Needed: the rotating carrier for two swing blades under a slope mower's deck, 400 a year.

- It turns at 3,300 rpm about an upright crankshaft, with 12 N m from the engine.
- A steel hub above it has a 48 mm shoulder and a spigot of 38 mm diameter, 7.5 mm long. Hub and carrier become one unit. A washer of 50 mm bears on the underside.
- The blades pivot 170 mm to each side of the axis, on bushes with spigots of 14 mm diameter, 7.5 mm long, that enter from below. Flanged M10 nuts, 21.8 mm across, clamp the bushes from above.
- Each blade with its bush and fixings pulls outward with 5.8 kN.
- The blades are 44 mm wide and 5 mm thick, and must be able to swing right round beneath it, 0.2 mm clear.
- It strikes stones and stumps, so it must bend rather than crack.
- The unit must be balanced.

The bar must hold the pull, stay tough and take a weld at the hub. Plain S235 does all three, provided the stress stays well below its yield point of 235 MPa.

I make it flat, 8 mm thick, so both kinds of spigot end 0.5 mm below the far face and the clamping force goes into the plate. It is 72 mm wide at the centre and tapers to 44 mm ends, which keeps mass near the axis. Half the bar weighs about 0.62 kg with its centre at 88 mm, so it adds 0.62 × 0.088 × 346² = 6.5 kN. With the blade's 5.8 kN, the 34 × 8 mm left beside the hub's hole carries 12.3 kN, or 45 MPa. The blade also pulls 4 + 0.2 + 2.5 = 6.7 mm below the bar's mid-plane, which bends it with 39 N m. Over 34 × 8² / 6 = 363 mm³ that adds 107 MPa, so the underside sees 152 MPa. This leaves a factor of 1.5 to yield, without counting the support of hub and washer.

The outline is laser cut. The hub's seat and both pivot holes are then finished in one holding, because unequal pivot radii would unbalance it. The underside is flat, so the blades swing freely. The coat is masked where bushes, nuts and washer bear, because paint under a nut creeps and lets it lose its grip.

CAD program (OpenSCAD, mm):

```openscad
// Blade bar.

$fn = 96;

HEAVY_T = 8;
BLADE_HUB_SPIGOT = [38, 7.5];
BLADE_PIVOT_R = 170;
BLADE_BAR_R = [36, 22];
BLADE_BUSH_SPIGOT = [14, 7.5];

middle = BLADE_BAR_R[0];
end = BLADE_BAR_R[1];

module bar() {
    linear_extrude(HEAVY_T)
        difference() {
            hull() {
                circle(middle);
                for (x = [-BLADE_PIVOT_R, BLADE_PIVOT_R])
                    translate([x, 0]) circle(end);
            }
            circle(d = BLADE_HUB_SPIGOT[0]);
            for (x = [-BLADE_PIVOT_R, BLADE_PIVOT_R])
                translate([x, 0]) circle(d = BLADE_BUSH_SPIGOT[0]);
        }
}

bar();
```
